A drone's nose boom is an open channel of 2 mm aluminium sheet: a floor and two upright sides that converge toward the tip. It carries a 0.2 kg camera, whose picture suffers if the boom twists. Please design the top that closes it.

Distances run along the slope from the root.

- The top edges of the sides run from 0 to 354.6 mm. Over their outer faces they are 212.6 mm apart at the root and 79.9 mm at the tip. They will be joined permanently to this part.
- A low hood is fixed on top from 130 to 260 mm. Its sides stand 4 mm inside the outer faces.
- The camera's two M4 screws are on the channel's floor, on the centreline, below the 282 and 315 mm marks. They are tightened from above.
- Keep the weight at the nose low.
- Outdoor use; 150 a year.

Closing the channel turns it into a box, which resists twist far better than three open sides. The top is a flat trapezium of 2 mm 5052-H32, the same gauge as the sides, so the weld heats both alike. It stops 0.5 mm inside each outer face, leaving a small step for the bead. It is laser-cut and coated after welding.

To save weight at the nose, eight windows in two rows are cut out between the root and 244 mm. Straps about 14 mm wide remain along both edges, down the middle and between the bays, so the sheet still works as a lattice in shear. The edge straps also give the hood's sides solid metal to stand on. Window corners have a 4 mm radius.

Nearer the tip, a 62 × 20 mm slot from 266 to 328 mm lies over both camera screws and lets a driver straight down to them. One laser program makes the part; there are no bends.

CAD program (build123d, mm):

```python
"""Boom roof."""

import math
from build123d import *

BOOM_L = 354
BOOM_T = 2
BOOM_ROOT = (104, 124)
BOOM_TIP = (36, 44)
BOOM_RISE = 4
BOOM_BAYS = ((22, 52), (88, 48), (150, 42), (206, 38))
CAMERA_X = 300


def tan(degrees):
    return math.tan(math.radians(degrees))


def polygon(points, radius=0):
    """A closed outline; a point with a third number has a corner radius of its own."""
    with BuildSketch() as outline:
        Polygon(*[p[:2] for p in points], align=None)
        for p in points:
            if r := p[2] if len(p) > 2 else radius:
                fillet(outline.vertices().sort_by_distance((*p[:2], 0))[0], r)
    face = outline.face()
    return face if face.normal_at().Z > 0 else -face


def both_sides(points):
    """Half an outline, completed across the X axis."""
    return [*points, *[(p[0], -p[1], *p[2:]) for p in reversed(points) if p[1]]]


BOOM_EDGE = Vector(BOOM_L, BOOM_TIP[0] - BOOM_ROOT[0])
BOOM_SIDE = Plane(origin=(0, BOOM_ROOT[0]), x_dir=BOOM_EDGE, z_dir=(BOOM_EDGE.Y, -BOOM_EDGE.X)).offset(-2 * BOOM_T)  # outside of the left cheek
BOOM_CREST = [(BOOM_ROOT[1] * tan(BOOM_RISE), BOOM_ROOT[1]), (BOOM_EDGE.length, BOOM_TIP[1])]
BOOM_CORNERS = [BOOM_SIDE.from_local_coords(p) for p in BOOM_CREST]
BOOM_ROOF_L = math.hypot((BOOM_CORNERS[1] - BOOM_CORNERS[0]).X, (BOOM_CORNERS[1] - BOOM_CORNERS[0]).Z)


def lattice(low, high, bar):
    """Two rows of windows between the edges low(x) and high(x)."""
    with BuildSketch() as windows:
        for start, length in BOOM_BAYS:
            a, b = start, start + length
            middle = [(low(x) + high(x)) / 2 for x in (a, b)]
            add(polygon([(a, low(a)), (b, low(b)), (b, middle[1] - bar / 2), (a, middle[0] - bar / 2)], 4))
            add(polygon([(a, middle[0] + bar / 2), (b, middle[1] + bar / 2), (b, high(b)), (a, high(a))], 4))
    return windows.sketch


def boom_half(x):
    return BOOM_ROOT[0] + BOOM_EDGE.Y * x / BOOM_L - 12


with BuildPart() as roof:
    with BuildSketch():
        add(polygon(both_sides([(0, BOOM_CORNERS[0].Y - 0.5), (BOOM_ROOF_L, BOOM_CORNERS[1].Y - 0.5)])))
        add(lattice(lambda x: -boom_half(x), boom_half, 14), mode=Mode.SUBTRACT)
        with Locations((CAMERA_X - 3, 0)):
            SlotOverall(62, 20, mode=Mode.SUBTRACT)  # lets the driver reach the camera's screws
    extrude(amount=BOOM_T)

result = roof.part
```
